Design the deck that closes the top of a six-armed drone's load frame and carries its electronics. Quantity: 50 a year.

Datum: hub centre, x to the right, y to the rear. Six arm blocks stand under the deck every 60° from +x. Each takes M4 screws at radius 122 and M3 studs at radius 141, both 15.5 mm either side of the arm's line. At full thrust each block pushes inward in the deck's plane with 1.3 kN. Twelve M3 standoffs stand at (±22, ±122), (±92, ±26) and (±62, ±34).

On top go the flight controller's plate, on M3 screws at (±22, ±43), and a radio, 40 × 64 mm, at y = 86, with screws at x = ±15, y = 60 and 112. The radio gives off 8 W through its base. Leads come up near the centre. Motor plugs lie below, on each arm's line at radius 62 to 73, and must be reachable. A gasket surrounds the deck; its inner edge is 147 mm from the centre at the sides.

The deck must take in-plane push and spread the radio's heat, and aluminium does both. It is flat, so 6061-T6 is laser-cut from 1.9 mm sheet with every hole in the same cut, then clear anodised.

If only the two M4 screws of a block carry its 1.3 kN, each hole bears 650 / (4 × 1.9) = 86 MPa, well under the alloy's yield of about 276 MPa. Their holes are 4.2 mm, close to the screw, so the blocks are located; the M3 holes are 3.4 mm.

Leads pass through an 88 × 56 mm opening in the middle. Six 34 mm windows at radius 75 reach from 58 to 92 mm, so fingers get at each motor plug without lifting the deck. The two rear windows leave the 40 mm strip under the radio whole, which keeps its base on metal.

The outline stays 0.5 mm inside the gasket.

The model, in FreeCAD:

```python
"""Upper plate."""

import math
import FreeCAD as App
import Part
from FreeCAD import Vector

CLEAR_M3 = 3.4
CLOSE_M4 = 4.2
SHELL_WALL = 2.5
HUB_PLATE = 1.9
HUB_REACH = 151
HUB_CORNER = 5
BODY_PLAN = [(106, 0), (101, 116), (51, 145)]
EAR_PLAN = [(HUB_REACH, 27), (60, 44)]
NOSE_PLAN = [(50, 0), (47, 120), (37, HUB_REACH + 1)]
STANDOFF_AT = [(sx * x, sy * y) for x, y in ((22, 122), (92, 26), (62, 34)) for sy in (-1, 1) for sx in (-1, 1)]
DECK_OPENING, DECK_WINDOW_R, DECK_WINDOW_D = (88, 56, 14), 75, 34  # a window over each motor plug
GASKET_W = 4
ARMS = 6
BLOCK_HOLE_U = (122, 141)
BLOCK_HOLE_V = 15.5
PILOT_SCREW_AT = [(x, y) for x in (-22, 22) for y in (-43, 43)]
RADIO_Y = 86
RADIO_SCREW_AT = [(x, y) for x in (-15, 15) for y in (-26, 26)]


def on_circle(d, count):
    return [(d / 2 * math.cos(math.radians(360 * k / count)), d / 2 * math.sin(math.radians(360 * k / count))) for k in range(count)]


def mirrored(quarter):
    """All corners of a plan that is symmetric both ways, from those of its first quarter."""
    half = quarter + [(-x, y) for x, y in quarter[::-1]]
    return list(dict.fromkeys(half + [(x, -y) for x, y in half[::-1]]))


def upright_edges(shape):
    return [e for e in shape.Edges if e.BoundBox.XLength < 0.01 and e.BoundBox.YLength < 0.01]


def corners(solid, points, inside):
    """The upright edges at the inside corners, where two plans cross, or at the outside corners, which are plan points."""
    def is_plan_point(e):
        return any(math.hypot(e.CenterOfMass.x - x, e.CenterOfMass.y - y) < 0.01 for x, y in points)

    return [e for e in upright_edges(solid) if is_plan_point(e) != inside]


def plan_at(quarter, inset):
    """The corners of a symmetric plan whose sides are moved in."""
    points = mirrored(quarter)
    sides = []
    for a, b in zip(points, points[1:] + points[:1]):
        way = (Vector(*b) - Vector(*a)).normalize()
        normal = Vector(-way.y, way.x, 0)
        sides.append((normal, normal.dot(Vector(*a)) + inset))
    meet = lambda m, p, n, q: ((p * n.y - q * m.y) / m.cross(n).z, (q * m.x - p * n.x) / m.cross(n).z)
    return [meet(*sides[k - 1], *sides[k]) for k in range(len(sides))]


def hub_plate(inset, height):
    """The hub seen from above: body, side ears, nose and tail."""
    plans = [plan_at(quarter, inset) for quarter in (BODY_PLAN, EAR_PLAN, NOSE_PLAN)]
    prisms = []
    for plan in plans:
        outline = Part.makePolygon([Vector(x, y, 0) for x, y in plan + plan[:1]])
        prisms.append(Part.Face(outline).extrude(Vector(0, 0, height)))
    plate = prisms[0].multiFuse(prisms[1:]).removeSplitter()
    points = [p for plan in plans for p in plan]
    if inset > SHELL_WALL:
        plate = plate.makeFillet(3.5, corners(plate, points, True))
    return plate.makeFillet(max(HUB_CORNER - inset, 2), corners(plate, points, False))


def root_holes(u):
    """The screws of all six root blocks at radius u."""
    return [tuple(App.Rotation(Vector(0, 0, 1), 360 / ARMS * k).multVec(Vector(u, v, 0)))[:2] for k in range(ARMS) for v in (-BLOCK_HOLE_V, BLOCK_HOLE_V)]


RADIO_HOLES = [(x, RADIO_Y + y) for x, y in RADIO_SCREW_AT]
DECK_HOLES = {CLEAR_M3: STANDOFF_AT + PILOT_SCREW_AT + RADIO_HOLES + root_holes(BLOCK_HOLE_U[1]), CLOSE_M4: root_holes(BLOCK_HOLE_U[0])}


def hole_pattern(holes):
    return [Part.makeCylinder(d / 2, HUB_PLATE + 2, Vector(x, y, -1)) for d, places in holes.items() for x, y in places]


def make_upper_plate():
    """The deck; it also spreads the radio's heat and leads it to the arm blocks."""
    plate = hub_plate(GASKET_W + 0.5, HUB_PLATE)
    length, width, radius = DECK_OPENING
    opening = Part.makeBox(length, width, HUB_PLATE + 2, Vector(-length / 2, -width / 2, -1))
    opening = opening.makeFillet(radius, upright_edges(opening))
    windows = hole_pattern({DECK_WINDOW_D: on_circle(2 * DECK_WINDOW_R, ARMS)})
    return plate.cut([opening] + windows + hole_pattern(DECK_HOLES))


result = make_upper_plate()
Part.show(result)
```
